Inside a drone's wing, a 28 mm carbon tube runs along the span and holds the plug-in outer wing. Where the outer wing's joiner ends inside it, the tube pushes up or down with about 430 N in a 3 g pull-up. This part must hand that force to the wing's spar.

Take the tube's axis as datum. The spar is an upright plywood web, parallel to the tube, with its near face 30.5 mm ahead. The lower skin lies 15 mm below the axis, and the upper skin 18 mm above. A rib 6 mm thick stands across the tube just inboard, and the part may butt on it. Outboard there is free length. The tube is slid in from the end of the wing after this part is in place, and everything is then bonded with epoxy. Two per aircraft, left and right alike, make 300 a year.

The force has to cross a 16.5 mm gap from a round tube to a flat web, so I join a ring and a box in one piece of sintered PA12. Machining that hollow shape would waste most of a block, and 300 a year don't pay for a mould.

The ring has a 28.2 mm bore, which lets the tube slide in with glue, and a 2 mm wall. A full ring would reach 16.1 mm below the axis and hit the lower skin at 15. I cut it flat at 11.4 mm, so the tube shows through underneath and the ring still grips its flanks and top.

The box is 22.8 mm high with 2 mm walls and open ends, which also let the powder out. It ends 0.15 mm short of the web for the glue. At 36 mm long it bonds over 820 mm², so 430 N is only 0.5 N/mm² of shear. The force acts 30.5 mm from the web, so it also twists the block with 13 N·m. Alone, the glue on the web would see 4.2 N/mm² of pull at its upper or lower edge. But the tube is glued into the rib as well, which keeps it from turning, so it takes most of that twist, at no more than 0.4 N/mm² in the ring's glue.

With nothing inside it, the box is too weak. Only its top and bottom walls then carry the force across, and they bend over a free length of 15.3 mm. Each takes 215 N, which makes 215 × 7.6 / 24 = 68 N/mm² at its ends, and sintered PA12 breaks at about 48. So I put an upright wall 3 mm thick across the middle of its length, joined to the ring, the front wall, the top and the bottom. Between top and bottom it is 18.8 mm high, so it takes the 430 N at 430 / (3 × 18.8) = about 8 N/mm² of shear, and both ends stay open for the powder.

CAD program (FreeCAD, mm):

```python
"""Centre block. Takes the load at the joiner's inner end into the centre spar."""

import FreeCAD as App
import Part
from FreeCAD import Vector

GLUE = 0.15  # epoxy line
SLIP = 0.2  # play in slots and sockets


def slab(xs, ys, zs):
    """A block between two values on each axis."""
    return Part.makeBox(xs[1] - xs[0], ys[1] - ys[0], zs[1] - zs[0], Vector(xs[0], ys[0], zs[0]))


WEB_T = 3
SPAR_X = 32  # the centre wing's spars run square to the pod
BLOCK_WALL, BLOCK_HALF, BLOCK_LENGTH = 2, 11.4, 36  # blocks join tube and sleeves to the spars
CROSS_WALL = 3  # upright wall across the middle of the box

d = 28  # torque tube
length = BLOCK_LENGTH
low = -BLOCK_HALF
high = 20

ends = (-length / 2, length / 2)
front = SPAR_X - WEB_T / 2 - GLUE

block = slab((0, front), ends, (-BLOCK_HALF, BLOCK_HALF))
block = block.cut(slab((0, front - BLOCK_WALL), ends, (BLOCK_WALL - BLOCK_HALF, BLOCK_HALF - BLOCK_WALL)))
# Takes the force from ring to front wall in shear; it runs half a wall into the box's walls
block = block.fuse(slab((0, front - BLOCK_WALL / 2), (-CROSS_WALL / 2, CROSS_WALL / 2), (BLOCK_WALL / 2 - BLOCK_HALF, BLOCK_HALF - BLOCK_WALL / 2)))

start, along = Vector(0, ends[0], 0), Vector(0, 1, 0)
block = block.fuse(Part.makeCylinder((d + SLIP) / 2 + BLOCK_WALL, length, start, along))
block = block.cut(Part.makeCylinder((d + SLIP) / 2, length, start, along))
block = block.common(slab((-99, 99), ends, (low, high)))

result = block.removeSplitter()
Part.show(result)
```
